The rear end of a lift cylinder swings through about 66° on two ball bearings, 20 × 47 × 14 mm, whose outer faces are 176 mm apart. Between them lies the cylinder's hub, 146 mm long with a 20 mm bore, and a 1 mm shim at each end. This part passes through all of them. At each end a washer of 28 × 4 mm must press on the bearing's inner ring, so that rings, shims and hub turn as one. The cylinder pushes with up to 8.6 kN in a dusty foundry; yearly need, 25.

Half of the 8.6 kN reaches each bearing, whose middle is 8 mm beyond the hub's end. The bending moment is 4.3 × 8 = 34 N m, and on a 20 mm round that is 44 MPa. Strength is ample in 42CrMo4; what matters more is the fit.

The pin is bright bar with turned ends, ground to 19.99 mm so that it slides through hub and rings with hardly any play. It is blackened, which adds almost nothing to the diameter.

At 172 mm it ends 2 mm short of each bearing's outer face. The washers therefore bear on the rings before they can touch the pin. An M8 thread 18 mm deep in each end takes the washer's screw, and 1 mm chamfers lead the pin through the stack.

The part in build123d (millimetres):

```python
"""Cylinder pin."""

from build123d import *

G18, G38, G12 = 9.728, 16.662, 20.955  # ISO 228 pipe threads
PITCH = {5: 0.8, 6: 1, 8: 1.25, 10: 1.5, 12: 1.75, 16: 2, 20: 2.5, 22: 1.5, 24: 3, 27: 1.5, 45: 1.5, 70: 2, G18: 0.907, G38: 1.337, G12: 1.814}
CORE = {5: 4.2, 6: 5, 8: 6.8, 10: 8.5, 12: 10.2, 16: 14, 20: 17.5, 22: 20.5, 24: 21, G18: 8.8, G38: 15.25, G12: 19}
LEAD_IN = 1
SMALL_BEARING = (20, 47, 14)
HUB_LENGTH = 146
HUB_SHIM = 1
BEARING_Y, PIN_SHORT = HUB_LENGTH / 2 + HUB_SHIM, 2
PIN_THREAD = 18
MIDDLE = [(0, 0)]


def outline(corners, plane=Plane.XY):
    """A closed outline; a corner's third number is its radius."""
    points = [c[:2] for c in corners]
    if sum(a[0] * b[1] - b[0] * a[1] for a, b in zip(points, points[1:] + points[:1])) < 0:
        points.reverse()
    with BuildSketch(plane) as sketch:
        Polygon(*points, align=None)
        for x, y, r in (c for c in corners if len(c) == 3):
            fillet(sketch.vertices().sort_by_distance((x, y, 0))[0], r)
    return sketch.sketch


def half_section(*corners):
    """Half the section of a round piece, from (diameter, z) corners; a third number is a chamfer."""
    plain, points = [Vector(c[0] / 2, c[1]) for c in corners], []
    for k, corner in enumerate(corners):
        ways = [plain[k - 1] - plain[k], plain[(k + 1) % len(plain)] - plain[k]]
        points += [plain[k] + w.normalized() * corner[2] for w in ways] if len(corner) == 3 else [plain[k]]
    return outline([(p.X, p.Y) for p in points], Plane.XZ)


def holes(d, points=MIDDLE, plane=Plane.XY, depth=None):
    with Locations(plane), Locations(*points):
        Hole(d / 2, depth)


def tapped(d, depth, points=MIDDLE, plane=Plane.XY):
    """Blind threads, drilled three pitches deeper."""
    holes(d, points, plane, depth)
    holes(CORE[d], points, plane, depth + 3 * PITCH[d])


d = SMALL_BEARING[0] - 0.01
length = 2 * (BEARING_Y + SMALL_BEARING[2] - PIN_SHORT)
screw = 8

with BuildPart() as p:
    revolve(half_section((0, -length / 2), (d, -length / 2, LEAD_IN), (d, length / 2, LEAD_IN), (0, length / 2)), Axis.Z)
    for end in (-1, 1):
        tapped(screw, min(PIN_THREAD, round(length / 4) + 2), plane=Plane.XY.offset(end * length / 2))

result = p.part
```
